Design the dark window in a robot vacuum's bumper. A camera and two line lasers look through it.

Datum: floor under the robot's centre, front toward −y, z up, mm.
- Bumper opening: about 131 wide, top at z 67, sill at z 31 to 33. Its rear rim follows an arc of radius 168 about (0, −2), cut flat at y −165.65 between x ±38. The window lies behind that rim. One of the bumper's screw bosses, 5 wide and centred at x 0, y −167, reaches under the middle of the window; its top is at z 31.4.
- Camera at x 0, front at y −159; lamp and receiver at x ±23, fronts at y −158; all at z 50.
- Lasers at x ±44.5, z 50, 7 wide: fronts at y −150.8. Each throws a thin, upright fan of light straight ahead and needs a face square to it.

The sensors stand still while the bumper, with the window, moves back by up to 4. Nothing may touch. The window must hide what is behind it but pass infrared and laser light. 100,000 a year.

Two demands pull against each other: the pane should follow the round bumper, yet every beam wants a flat face.

The pane is 1.5 thick and flat across the middle 76, so camera, lamp and receiver look through parallel faces. Outside that it curves at radius 168. At the lasers the curve would slant by 15°, so each gets a wedge-shaped niche, about 27 high at the pane, whose narrow back wall is square to the beam.

That wall's inner face is at y −155.5, 4.7 ahead of the laser, which leaves 0.7 after the bumper's full travel. The camera has 5.1 at rest and keeps 1.1.

The pane is 135 wide and reaches z 68.7. It overlaps the opening by nearly 2 at the ends and 1.7 at the top, where adhesive holds it. At the bottom the sill drops from z 32.8 in the middle to 31.4 toward the ends. A straight edge that clears the bumper's boss, at z 31.9, would leave an open slit beyond x ±30, 0.5 high, and up to 1 at the corners. So the lower edge comes down to about z 30.2. It overlaps the sill by about 1.2, and by 0.6 at the corners, and is glued there too. A notch 8 wide in the middle, up to z 31.9, clears the boss by 0.5 and still overlaps the sill by 0.9.

Dark-tinted PC stands knocks and passes the light. It is moulded between polished halves that part along the pane, with the gate on the hidden top edge.

The part in CadQuery (millimetres):

```python
"""Front window."""

import math
import cadquery as cq

DRAFT = 0.6
BUMPER_Y = -2
WINDOW_LOW = 29
WINDOW_HIGH = 67
PANE_R, PANE_FLAT, PANE_T = 168, 38, 1.5


def rounded_bar(width, z0, z1, r, taper):
    """A rounded rectangle seen from the front, extruded along -y through the pane."""
    outline = cq.Sketch().rect(width, z1 - z0).vertices().fillet(r)
    return cq.Workplane("XZ", origin=(0, -145, (z0 + z1) / 2)).placeSketch(outline).extrude(35, taper=taper)


def behind_pane(inset=0):
    """All that lies behind the face of the dark window."""
    front = BUMPER_Y - math.sqrt(PANE_R**2 - PANE_FLAT**2) + inset
    return (
        cq.Workplane("XY", origin=(0, BUMPER_Y, 20))
        .circle(PANE_R - inset)
        .extrude(60)
        .intersect(
            cq.Workplane("XY", origin=(0, front, 20)).box(400, 200 - front, 60, centered=(True, False, False))
        )
    )


def niches(grow=0):
    """The two wedge-shaped niches that the line lasers shine through."""
    r = PANE_T / 2 + grow
    points = [
        (PANE_FLAT + 1 - grow, -170),
        (PANE_FLAT + 5 - grow, -157 + grow),
        (PANE_FLAT + 8 + grow, -157 + grow),
        (PANE_FLAT + 16 + grow, -170),
    ]
    plan = cq.Sketch().polygon(points + points[:1]).vertices(">Y").fillet(r)
    wedge = cq.Workplane("ZX", origin=(0, -170, 49)).rect(28 + 2 * grow, 160).extrude(20, taper=6)
    return (
        cq.Workplane("XY", origin=(0, 0, 30))
        .placeSketch(plan)
        .extrude(40)
        .intersect(wedge)
        .mirror("YZ", union=True)
    )


result = (
    behind_pane()
    .cut(behind_pane(PANE_T))
    .intersect(rounded_bar(135, WINDOW_LOW + 1, WINDOW_HIGH + 1.7, 6, DRAFT))
    .union(niches(PANE_T).intersect(behind_pane(PANE_T / 2)))
    .edges("|Z")
    .filter(lambda e: PANE_FLAT + 0.5 < abs(e.Center().x) < 60 and e.Center().y < -158)
    .fillet(PANE_T / 2)
    .cut(niches())
    # A notch over the bumper's middle screw boss
    .cut(rounded_bar(8, WINDOW_LOW - 2, WINDOW_LOW + 2.7, 1, -DRAFT))
)
```
